One shaft carries everything that turns in a servo motor. Stations count from the mounting face, plus toward the load.
- Drive end: 22 h6 from 18 to 58, key 6 x 6 x 25 centred at 41, tapped M5, 12 deep
- Front bearing, bore 30: −2 to −18, held by a 1.5 mm circlip in front
- Rotor core with a ring at each end, bore 35: −29 to −105, to be gripped by the shaft
- Brake hub, bore 25: −121 to −143, key 8 x 7 x 20, 1.2 mm circlip behind
- Rear bearing, bore 20: −160 to −174
- Code disc's hub, bore 12: seated on the end at −190, M4 screw
- Loads: 686 N across and 343 N along at 58; 23.3 N m peak; brake 12.7 N m
- 3000 rpm; 20,000 a year

Every neighbour slides on from one end or the other, so the diameters fall both ways from a 38 mm collar between front bearing and rotor. The collar stops both. The neck behind the rotor is 30 mm and gives the brake hub its shoulder.

Bending stress is highest at the root of the 22 mm seat: 686 × 40 = 27.4 N m, or 26 MPa, with 11 MPa of torsion. Plain C45 carries that easily. The shaft is turned from bright bar, the keyways are milled, and the seats are ground between centres, which both end threads carry at their mouths: 60° cones, 8.1 mm wide at the M5 thread and 6.7 mm at the M4. With a 90° countersink only 0.5 mm deep, a 60° centre would bear on the edge of the thread. Below the cones, 9.3 mm of M5 thread and 8.7 mm of M4 remain, and the tail's end keeps a ring 2.1 mm wide as the seat of the code disc's hub.

Bearing seats are k5, tight for a load that turns relative to the inner ring. The rotor's seat is 35.06, so the core shrinks on with 0.06 mm. The key seats are 3.5 and 4 mm deep. Outside corners at the steps have 0.5 mm lead-ins for pressing.

The part in FreeCAD (millimetres):

```python
"""Shaft."""

import math
import FreeCAD as App
import Part
from FreeCAD import Vector

LEAD_IN = 0.5
SHRINK, TIGHT = 0.06, 0.03  # interference of shrink fits, and of parts that are pushed in
PITCH = {3: 0.5, 4: 0.7, 5: 0.8, 6: 1, 8: 1.25}
TAP_DRILL = {3: 2.5, 4: 3.3, 5: 4.2, 6: 5, 8: 6.8}
CENTRE_D = {4: 6.7, 5: 8.1}  # mouth of the 60 degree centre in an end thread
POINT = math.tan(math.radians(31))  # height of a drill's point over its radius
STACK_AT, STACK_L = -32, 70
STACK_END = STACK_AT - STACK_L
FRONT_BEARING_AT, REAR_BEARING_AT, BRAKE_AT = -18, -174, -157  # their rear faces
PILOT_H = 6
FRONT_WALL = 3.5
CORE_BORE = 35
RING_T = 3
FRONT_BEARING, REAR_BEARING = (30, 62, 16), (20, 47, 14)  # 6206 and 6204
FRONT_CLIP, BRAKE_CLIP = (28.6, 1.5, 5, 3.5), (23.9, 1.2, 4.4, 3)  # DIN 471: groove, thickness, lug, back
SHAFT_D, SHAFT_END, SEAT_FROM, SHOULDER_D = 22, 58, 18, 28
COLLAR_D, NECK_D, BRAKE_SEAT_D, TAIL_D, TAIL_END = 38, 30, 25, 12, -190
KEY, KEY_AT, KEY_DEEP = (6, 6, 25), 41, 3.5
BRAKE_KEY, BRAKE_KEY_DEEP = (8, 7, 20), 4
END_THREAD, TAIL_THREAD = 12, 11
BRAKE_HUB_FROM = 14
BRAKE_HUB_L = 22
BRAKE_HUB_REAR = BRAKE_AT + BRAKE_HUB_FROM
BRAKE_HUB_FRONT = BRAKE_HUB_REAR + BRAKE_HUB_L
BRAKE_KEY_AT = BRAKE_HUB_REAR + BRAKE_HUB_L / 2 - 0.5


def half_section(points):
    """The half section of a round piece through (diameter, z)."""
    corners = [Vector(d / 2, 0, z) for d, z in points]
    return Part.Face(Part.makePolygon(corners + corners[:1]))


def turned(points):
    """A round piece about the Z axis, from its half section."""
    return half_section(points).revolve(Vector(0, 0, 0), Vector(0, 0, 1), 360)


def drill_depth(d, thread):
    """Depth of a blind thread's core hole, without the drill's point."""
    return thread + 2 * PITCH[d]


def blind_thread(d, thread):
    """A tapped blind hole, from z = 0 down."""
    core, deep = TAP_DRILL[d], drill_depth(d, thread)
    return turned([(0, 0), (d, 0), (d, -thread), (core, -thread), (core, -deep), (0, -deep - POINT * core / 2)])


def slot(length, width, middle, floor):
    """A slot along Z, on the plane y = floor."""
    r = width / 2
    rear, front = middle - length / 2, middle + length / 2
    a, b = Vector(-r, floor, rear + r), Vector(-r, floor, front - r)
    c, d = Vector(r, floor, front - r), Vector(r, floor, rear + r)
    return Part.Face(Part.Wire([
        Part.LineSegment(a, b).toShape(),
        Part.Arc(b, Vector(0, floor, front), c).toShape(),
        Part.LineSegment(c, d).toShape(),
        Part.Arc(d, Vector(0, floor, rear), a).toShape(),
    ]))


def facing_back(z):
    return App.Placement(Vector(0, 0, z), App.Rotation(Vector(0, 1, 0), 180))


FRONT_SEAT_FLOOR = FRONT_BEARING_AT + FRONT_BEARING[2]
FRONT_FLOOR = PILOT_H - FRONT_WALL
FRONT_CLIP_AT = FRONT_SEAT_FLOOR
BRAKE_CLIP_AT = BRAKE_HUB_REAR - BRAKE_CLIP[1]
REAR_BEARING_FRONT = REAR_BEARING_AT + REAR_BEARING[2]
SHAFT_STEPS = [(SHAFT_D - 0.01, SEAT_FROM), (SHOULDER_D, FRONT_FLOOR - 0.5), (FRONT_BEARING[0] + 0.01, FRONT_BEARING_AT), (COLLAR_D, STACK_AT + RING_T),
               (CORE_BORE + SHRINK, STACK_END - RING_T - 1), (NECK_D, BRAKE_HUB_FRONT), (BRAKE_SEAT_D - 0.02, REAR_BEARING_FRONT),
               (REAR_BEARING[0] + 0.01, REAR_BEARING_AT), (TAIL_D - 0.02, TAIL_END)]
SHAFT_GROOVES = [(FRONT_CLIP[0], FRONT_CLIP_AT, FRONT_CLIP[1] + 0.1), (BRAKE_CLIP[0], BRAKE_CLIP_AT - 0.1, BRAKE_CLIP[1] + 0.1)]  # floor, rear flank, width
KEYWAYS = [(KEY, KEY_AT, SHAFT_D / 2 - KEY_DEEP), (BRAKE_KEY, BRAKE_KEY_AT, BRAKE_SEAT_D / 2 - BRAKE_KEY_DEEP)]  # key, middle, floor


def shaft_profile():
    """(diameter, station) from the drive end back, with a lead-in on every outside corner."""
    points, start = [], SHAFT_END
    sizes = [0, *(d for d, _ in SHAFT_STEPS), 0]
    for before, (d, end), after in zip(sizes, SHAFT_STEPS, sizes[2:]):
        points += [(d - 2 * LEAD_IN, start), (d, start - LEAD_IN)] if d > before else [(d, start)]
        points += [(d, end + LEAD_IN), (d - 2 * LEAD_IN, end)] if d > after else [(d, end)]
        start = end
    return points


shaft = turned([(0, SHAFT_END), *shaft_profile(), (0, TAIL_END)])
for floor, z, width in SHAFT_GROOVES:
    shaft = shaft.cut(turned([(floor, z), (COLLAR_D, z), (COLLAR_D, z + width), (floor, z + width)]))
for (width, height, length), middle, floor in KEYWAYS:
    keyway = slot(length, width - TIGHT, middle, floor)  # P9
    shaft = shaft.cut(keyway.extrude(Vector(0, height, 0)))
for end, d, thread in ((App.Placement(Vector(0, 0, SHAFT_END), App.Rotation()), 5, END_THREAD), (facing_back(TAIL_END), 4, TAIL_THREAD)):
    shaft = shaft.cut(blind_thread(d, thread).transformed(end.toMatrix()))
    centre = Part.makeCone(CENTRE_D[d] / 2, 0, CENTRE_D[d] / 2 * math.sqrt(3), Vector(0, 0, 0), Vector(0, 0, -1))  # centre, 60 degrees, for grinding
    shaft = shaft.cut(centre.transformed(end.toMatrix()))

result = shaft
Part.show(result)
```
